An 18 kg battery in a mobile robot slides in from the rear, and something must keep it there yet come off quickly when the pack is changed. Take the battery's centre and the top of the chassis plate as datum. The pack is 200 mm wide, its rear face lies 160 mm behind the centre, and it stands on 2 mm of sheet. The chassis has two M5 threads, 65 mm either side of the middle and 176.5 behind the centre. A plug occupies the rear face from 115 mm up. Reverse braking at 2 m/s² pushes with 36 N. Dry indoor use; 20 a year.

Only 36 N has to be held, so one bent strip of 2 mm DC01 does it, cut by laser, bent once and powder coated.

The upright stands 160.5 mm behind the battery's centre, which leaves 0.5 mm of play. It is 30 mm high, well under the plug, and 170 mm wide. If the whole load acts at its top edge, the bend sees 36 × 29 / (170 × 2² / 6) = 9 MPa.

The foot points away from the battery and ends at 186.5 mm. Its two 5.5 mm holes are therefore open to a driver from above while the pack is in place, once the plug is pulled. With two screws out, the stop lifts away and the path to the rear is free.

The part in build123d (millimetres):

```python
"""Battery stop. With its plug pulled and this off, the battery slides out to the rear."""

from build123d import *

BATTERY = (200, 320, 175)
BATTERY_Y = 115
BATTERY_PLAY = 1
SHEET_T = 2
CLEARANCE = {3: 3.4, 4: 4.5, 5: 5.5, 6: 6.6, 8: 9, 12: 13}
Z = Vector(0, 0, 1)
ON = (Align.CENTER, Align.CENTER, Align.MIN)
CUT = Mode.SUBTRACT
BOTH = (-1, 1)


def outline(points, plane=Plane.XY):
    """A closed sketch through (u, v) corners; (u, v, r) rounds that corner."""
    corners = [p[:2] for p in points]
    clockwise = sum(a[0] * b[1] - a[1] * b[0] for a, b in zip(corners, corners[1:] + corners[:1])) < 0
    with BuildSketch(plane) as sketch:
        Polygon(*(corners[::-1] if clockwise else corners), align=None)
        for u, v, r in (p for p in points if len(p) == 3):
            fillet(sketch.vertices().sort_by_distance((u, v, 0))[0], r)
    return sketch.sketch


def folded(line, t, plane):
    """The section of a sheet whose middle follows line, bent at an inside radius of one thickness."""
    spots = [Vector(*p) for p in line]
    ways = [(b - a).normalized() for a, b in zip(spots, spots[1:])]
    sides = {-1: [], 1: []}
    for spot, a, b in zip(spots, ways[:1] + ways, ways + ways[-1:]):
        for s in BOTH:
            p, turn = spot + Z.cross(a + b) * (s * t / 2 / (1 + a.dot(b))), s * a.cross(b).Z
            sides[s].append((p.X, p.Y) if abs(turn) < 1e-9 else (p.X, p.Y, t if turn > 0 else 2 * t))
    return outline(sides[-1] + sides[1][::-1], plane)


def disc(d, z0, z1, mode=Mode.ADD, at=((0, 0),)):
    with Locations(*[(x, y, z0) for x, y in at]):
        Cylinder(d / 2, z1 - z0, align=ON, mode=mode)


BATTERY_END = (BATTERY[1] + BATTERY_PLAY + SHEET_T) / 2
BATTERY_STOP_SCREWS = [(s * 65, BATTERY_Y + BATTERY_END + 15) for s in BOTH]
BATTERY_STOP_LINE = [(BATTERY_END, 30), (BATTERY_END, SHEET_T / 2), (BATTERY_END + 25, SHEET_T / 2)]

with BuildPart() as part:
    extrude(folded(BATTERY_STOP_LINE, SHEET_T, Plane.YZ), 85, both=True)
    disc(CLEARANCE[5], 0, SHEET_T, CUT, [(x, y - BATTERY_Y) for x, y in BATTERY_STOP_SCREWS])

result = part.part
```
